A parts washer's pump draws through a foam pad. This part holds the pad against a flat, upright, perforated plate, and the user lifts it out by hand to rinse the pad.

- Pad: 103 x 63 mm, 8 mm corners, 9.5 mm thick when free. It should stay in the part when lifted out, and be lightly squeezed in use.
- Datum: plate face and filter centre. The plate has 28 holes of 8 mm, 7 across and 4 high, at 12 mm pitch.
- A guide tongue at each side stands 1.9 mm off the plate. The tongues' roots are 137 mm apart and their tips 113 mm.
- Below, a sill 37.1 mm under the centre reaches 10.8 mm out from the plate.
- Flow up to 6 L/min; alkaline cleaner; greasy hands, so no sharp pocket edges.
- 4,000 a year.

I draw a shallow dish with a flat flange from 0.76 mm DC01. One press tool gives closed, rounded corners that don't cut hands or foam, which a folded box would not.

The pocket is 102.5 x 62.5 mm inside, half a millimetre tighter than the pad, so the pad stays put when the part is lifted. It is 7.5 mm deep. With the flange behind the tongues, the pad has 8.65 mm between pocket floor and plate, so it is squeezed by 0.85 mm. That seals it to the plate and pushes the flange against the tongues.

The flange is 136 x 74 mm. Its 16 mm ends reach 11.5 mm behind each tongue, while the 104 mm body passes between the tips. The bottom edge stands on the sill, and the part's 9.4 mm total stand-off stays within it.

Holes match the plate's pattern and are pierced after drawing, so they stay round. The part is then painted all over, cut edges too, because bare DC01 would rust in the wet.

The part in OpenSCAD (millimetres):

```openscad
// Filter holder, drawn lying down: the outside of the pocket's floor is on z = 0 and
// the filter centre on the z axis. In use +z points at the plate, whose face is at z = 9.41.

$fn = 96;

GA22 = 0.76;
FILTER_L = 104;
FILTER_W = 64;
FILTER_T = 7.5;
FILTER_CORNER = 8;
FILTER_EDGE = 2.3;
FILTER_FLANGE = [136, 74];
FILTER_HOLE = 8;
FILTER_PITCH = 12;
FILTER_GRID = [7, 4];

eps = 0.01;
steps = $fn / 4;  // facets in a quarter round

// Hull of a revolved profile placed at the four corners of a length x width rectangle.
module corner_hull(length, width, profile) {
    hull()
        for (x = [-1, 1], y = [-1, 1])
            translate([x * length / 2, y * width / 2, 0])
                rotate_extrude()
                    polygon(profile);
}

// A solid bowl: rounded at the floor by edge, flared out below rim by rim_radius,
// then straight up to top. length and width are between the corner centres.
module bowl(length, width, corner, floor_z, edge, rim, rim_radius, top) {
    corner_hull(length, width, concat(
        [[0, floor_z]],
        [for (i = [0:steps]) let (a = 90 * i / steps)
            [corner - edge * (1 - sin(a)), floor_z + edge * (1 - cos(a))]],
        [[corner, top], [0, top]]
    ));

    flare = [for (i = [0:steps]) let (a = 90 * i / steps)
        [corner + rim_radius * (1 - cos(a)), rim - rim_radius * (1 - sin(a))]];
    for (i = [0:steps - 1])
        corner_hull(length, width, [
            [0, flare[i][1]], flare[i], flare[i + 1],
            [flare[i + 1][0], top], [0, top]
        ]);
}

// A drawn pan, floor on z = 0, with a flange.
module drawn(length, width, height, corner, edge, t, flange, rim_radius = 3) {
    rounding = corner + (flange[1] - width) / 2;
    span = [length - 2 * corner, width - 2 * corner];

    difference() {
        union() {
            translate([0, 0, height - t])
                linear_extrude(t)
                    offset(r = rounding)
                        square([flange[0] - 2 * rounding, flange[1] - 2 * rounding], center = true);
            bowl(span[0], span[1], corner, 0, edge,
                 height - t, rim_radius - t, height - t / 2);
        }
        bowl(span[0], span[1], corner - t, t, edge - t,
             height, rim_radius, height + eps);
    }
}

difference() {
    drawn(FILTER_L, FILTER_W, FILTER_T + GA22, FILTER_CORNER, FILTER_EDGE, GA22, FILTER_FLANGE);

    for (i = [0:FILTER_GRID[0] - 1], j = [0:FILTER_GRID[1] - 1])
        translate([(i - (FILTER_GRID[0] - 1) / 2) * FILTER_PITCH,
                   (j - (FILTER_GRID[1] - 1) / 2) * FILTER_PITCH,
                   -1])
            cylinder(d = FILTER_HOLE, h = GA22 + 2);
}
```
